- Shell of the control box on a cart's rear wall: its back, floor and roof. 60 a year.
- Datum: u from the middle, v up from the box's underside, w out from the wall.
- Side plates, 495 mm high, are welded on, their inner faces 594 mm apart.
- A door with a foam gasket closes on the front rim at w = 279.
- The wall has M10 threads at u = ±272, v = 355 and 455. The same screws hold the plate that carries the switchgear.
- Three M63 cable glands pass through the back at u = -170, 0 and 170, v = 58.
- Mass of the finished box: 60 kg, centred about 140 mm from the wall.
- Indoor dust; drips from above.

Back, floor and roof in one folded sheet leave no seam along the roof's rear edge. Two bends make a C, 594 mm long, 495 high and 279 deep, open at the ends for the side plates.

I use 3 mm DC01, which folds cleanly at a 4 mm inside radius, gives the gasket a firm rim and is thick enough to weld without burning through. The box pulls on its screws with 60 × 9.81 × 0.14 = 82 N m. Over the 100 mm between the screw rows that is 0.8 kN, shared by two screws.

The back has four 11 mm holes for them and three of 64 mm for the glands. All are cut flat before bending, and lie far enough from the bends to stay round.

CAD program (build123d, mm):

```python
"""Box body."""

from build123d import *

SHEET = 3
SHEET_R = 4
CLEAR = {4: 4.5, 5: 5.5, 6: 6.6, 8: 9, 10: 11, 12: 12.5, 16: 17.5, 20: 22}
BOX_W = 600
BOX_H = 495
BOX_D = 279
BOX_IN, HALF = BOX_W - 2 * SHEET, SHEET / 2
BOX_LINE = [(-BOX_D, HALF), (-HALF, HALF), (-HALF, BOX_H - HALF), (-BOX_D, BOX_H - HALF)]
BOX_BOLTS = [(u, v) for u in (-272, 272) for v in (355, 455)]
GLANDS = (-170, 0, 170)
GLAND_V = 58
GLAND_D = 63


def folded(line, thickness, radius):
    """The section of a sheet that is bent along a middle line (x, z)."""
    with BuildSketch(Plane.XZ) as section:
        with BuildLine():
            FilletPolyline(*line, radius=radius + thickness / 2)
        trace(line_width=thickness)
    return section.sketch


def rod(d, z0, z1, mode=Mode.ADD, at=((0, 0),)):
    with Locations(*[(x, y, (z0 + z1) / 2) for x, y in at]):
        Cylinder(d / 2, abs(z1 - z0), mode=mode)


def holes(d, z0, z1, at=((0, 0),)):
    rod(d, z0, z1, Mode.SUBTRACT, at)


BACK = Plane((0, 0, 0), x_dir=(0, -1, 0), z_dir=(-1, 0, 0))  # u, v, w

with BuildPart() as part:
    extrude(folded(BOX_LINE, SHEET, SHEET_R), BOX_IN / 2, both=True)
    with Locations(BACK):
        holes(CLEAR[10], 0, SHEET, BOX_BOLTS)
        holes(GLAND_D + 1, 0, SHEET, [(u, GLAND_V) for u in GLANDS])

result = part.part
```
